500,000 a year of a small pinion for a micro servo's gear train, please. It is carried by a moulded wheel and drives the next one. Heights are from that wheel's underside.

The wheel is 1.2 mm thick with a 1.9 mm bore. Both turn together on a 1.3 mm steel shaft. The driven wheel has 31 teeth, module 0.3, 20°, centre 6.0 mm away. It spans z 1.45 to 3.40 and can rise 0.2 mm when a clutch inside it slips. The ratio is 31 to 8.

At z 4.0 is the underside of the servo's output. When someone pushes the horn on, it comes down on the pinion with 30 N, and that force must go into the wheel's body, which rests on a pad.

Worst torque is 22.5 mN m, giving 20 N on a tooth. Greased.

An 8-tooth pinion on a 1.3 mm shaft has hardly any body: with module 0.3 and a profile shift of 0.5, only 0.31 mm is left between the 1.33 mm bore and the tooth roots. I make it in brass C360, turned and hobbed. Even with all 20 N on a tooth's tip, the root sees about 6 x 20 x 0.58 / (1.95 x 0.53²) = 127 MPa, which brass carries.

The teeth run from the wheel's top face to z 3.92. That covers the driven wheel when it rises, and leaves 0.08 mm below the output.

Their lower ends rest on the wheel and pass the 30 N push into it. The knurled shank, 1.94 mm in the 1.9 mm bore, carries the torque. It stops 0.08 mm short of the wheel's underside, so it never touches the pad. At 1.94 mm it also lies just under the tooth roots, and the hob can run out over it.

CAD program (build123d, mm):

```python
"""Second pinion. Its z = 0 is the wheel's top face, z 1.2 in the brief; the constants that end in _Z are heights from the servo's base."""

import math
from build123d import *

UPPER_SEAM = 16.5
SMALL_LEAD_IN = 0.15
CENTRES = 6
STAGE_3 = (0.3, 8, 31, CENTRES)
PRESSURE_ANGLE, SHIFT = 20, 0.5  # the pinions' profile shift; each wheel's follows from its centres
TIP_RELIEF = 0.08
END_PLAY, WHEEL_GAP, PAD_HIGH = 0.08, 0.25, 0.1
RUNNING_PLAY = 0.03
PRESS = 0.04
GEAR_1_Z, GEAR_1_FACE = UPPER_SEAM + PAD_HIGH + END_PLAY, 0.9
GEAR_2_Z, GEAR_2_FACE = GEAR_1_Z + GEAR_1_FACE + WHEEL_GAP, 1.2
GEAR_3_Z = GEAR_2_Z + GEAR_2_FACE + WHEEL_GAP
CLUTCH_HIGH = 2.3
SHANK_BORE = 1.9  # of the wheel that carries the pinion, for the knurled shank
SHANK_D = SHANK_BORE + PRESS
OUTPUT_Z = GEAR_3_Z + CLUTCH_HIGH + WHEEL_GAP
SECOND_PINION_Z = GEAR_2_Z + GEAR_2_FACE
SECOND_PINION_FACE = OUTPUT_Z - END_PLAY - SECOND_PINION_Z
POT_SHAFT_D = 1.3
UP = (Align.CENTER, Align.CENTER, Align.MIN)
DOWN = (Align.CENTER, Align.CENTER, Align.MAX)


def level(z):
    return Plane.XY.offset(z)


def rim_at(part, z):
    """The edges that lie level at height z."""
    return part.edges().filter_by(lambda edge: all(abs((edge @ t).Z - z) < 1e-4 for t in (0, 0.5, 1)))


def polar(radius, angle):
    return radius * math.cos(angle), radius * math.sin(angle)


def pinion_tip(stage):
    module, teeth, _, _ = stage
    return round(module * (teeth + 2 + 2 * (SHIFT - TIP_RELIEF)), 2)


def gear_outline(module, teeth, shift, tip_d, z, turn=0, backlash=0):
    """Involute teeth with round roots, at height z; the first tooth points along +x, turned by turn degrees."""
    pressure = math.radians(PRESSURE_ANGLE)
    pitch_r, tip_r = module * teeth / 2, tip_d / 2
    base_r, root_r = pitch_r * math.cos(pressure), pitch_r - module * (1.25 - shift)
    thickness = module * (math.pi / 2 + 2 * shift * math.tan(pressure)) - backlash

    def half_angle(radius):
        roll = math.acos(min(base_r / radius, 1))
        return thickness / (2 * pitch_r) + math.tan(pressure) - pressure - math.tan(roll) + roll

    foot_r = root_r + module * (0.25 if teeth < 17 else 0.5)
    radii = [foot_r + (tip_r - foot_r) * k / 4 for k in range(5)]
    pitch = 2 * math.pi / teeth
    with BuildSketch(level(z)) as outline:
        edges = []
        for k in range(teeth):
            middle = k * pitch + math.radians(turn)
            rising = [polar(r, middle - half_angle(r)) for r in radii]
            falling = [polar(r, middle + half_angle(r)) for r in reversed(radii)]
            edges += [
                Edge.make_spline([Vector(p) for p in rising]),
                Edge.make_three_point_arc(rising[-1], polar(tip_r, middle), falling[0]),
                Edge.make_spline([Vector(p) for p in falling]),
                Edge.make_three_point_arc(falling[-1], polar(root_r, middle + pitch / 2), polar(foot_r, middle + pitch - half_angle(foot_r))),
            ]
        make_face(edges)
    return outline.sketch


def pinion_outline(stage, z, turn=0):
    return gear_outline(stage[0], stage[1], SHIFT, pinion_tip(stage), z, turn)


def pinion_on_shank(stage, face, shank_long, shaft_d):
    """A pinion that runs on a shaft, with a lead-in on its teeth. Its knurled shank stays under their roots, for the hob to run out."""
    with BuildPart() as pinion:
        Cylinder(pinion_tip(stage) / 2 + 0.05, face, align=UP)
        chamfer(rim_at(pinion, face), SMALL_LEAD_IN + 0.05)
        extrude(pinion_outline(stage, 0), face, mode=Mode.INTERSECT)
        Cylinder(SHANK_D / 2, shank_long, align=DOWN)
        Cylinder((shaft_d + RUNNING_PLAY) / 2, 2 * (face + shank_long), mode=Mode.SUBTRACT)
    return pinion.part


with BuildPart() as pinion:
    add(pinion_on_shank(STAGE_3, SECOND_PINION_FACE, GEAR_2_FACE - END_PLAY, POT_SHAFT_D))
    chamfer(rim_at(pinion, END_PLAY - GEAR_2_FACE).sort_by(SortBy.LENGTH)[-1], SMALL_LEAD_IN / 2)

result = pinion.part
```
